The suction fan of a robot vacuum has an open impeller that needs a front disc to close its blade channels and lead air in.

Measured along the fan's axis from the blades' free edges, toward the inlet (mm):
- 11 curved blades in PA6, from radius 13.7 to 28.8, on a backplate of radius 29; the disc joins to their edges. The weld is drawn with its energy directors melted down.
- The housing's floor lies from 2.5 to 5.0, with a round eye 27 across on the axis. The disc must not touch it, and little air may leak back between them.
- Speed 14,000 rpm; flow about 3 L/s of filtered air at room temperature.
- It must run true.
- 50,000 a year.

The disc spins with the blades, so it must be light, round and firmly joined. PA6 matches the blades and can be welded to them ultrasonically. It is injection moulded.

The disc is 1.2 mm thick and reaches the backplate's radius of 29 mm. Its rim moves at 42.5 m/s, so the hoop stress is about 1,130 × 42.5² = 2 MPa, which is little for PA6. It runs 1.3 mm above the housing's floor.

A neck 2.5 mm long reaches 1.2 mm into the eye. Its outer radius is 13.2 mm, against 13.5 for the eye. Air that leaks back must pass this 0.3 mm ring. The ring's area is 25 mm², and with some 700 Pa across it about 0.6 × 25 mm² × √(2 × 700 / 1.2) = 0.5 L/s leaks back, a sixth of the fan's flow. A 0.6 mm ring would leave more room for runout, but it would pass 1 L/s, a third of the flow, which is too much.

The ring can't be much narrower, as runout and offset in the eye must stay below 0.3 mm together. The cover that carries the motor can lie 0.12 mm off centre in the housing, and the motor 0.05 mm in its cover. That leaves 0.13 mm for the wheel's own runout and for moulding errors, so the neck's runout must be checked when the wheel is balanced. PA6 also swells by some 0.6% as it takes up moisture from room air, which adds 0.08 mm to the neck's radius and would use up most of that room. So the mould must be sized to give 13.2 mm after the swelling, not fresh from the mould.

The neck's bore is 24.2 mm. It flares where it meets the disc, so the air turns into the blades with less loss. The whole shape is a body of revolution, so it adds no unbalance by design. But nothing on it centres it on the blades, and its 3.2 g, welded on 0.1 mm off centre, would pull with 0.7 N at full speed. So the welding nest must centre disc and backplate by their equal rims, and the welded wheel must be balanced.

The model, in build123d:

```python
"""Impeller shroud. Its neck runs inside the housing's eye, 0.3 from its wall. z points from the inlet to the blades, whose edges lie at z = SHROUD_T."""

from build123d import *

EYE_D = 27
IMPELLER_R = 29
SHROUD_T = 1.2


def turned(*points, arc=360, start=0):
    """A solid of revolution about z, from its section's corners (radius, height)."""
    with BuildPart() as ring:
        with BuildSketch(Plane.XZ.rotated((0, 0, start))):
            Polygon(*points, align=None)
        revolve(axis=Axis.Z, revolution_arc=arc)
    return ring.part


result = turned((EYE_D / 2 - 1.4, -2.5), (EYE_D / 2 - 0.32, -2.5), (EYE_D / 2 - 0.27, 0), (IMPELLER_R, 0), (IMPELLER_R, SHROUD_T), (EYE_D / 2 - 0.6, SHROUD_T), (EYE_D / 2 - 1.3, 0.4))
```
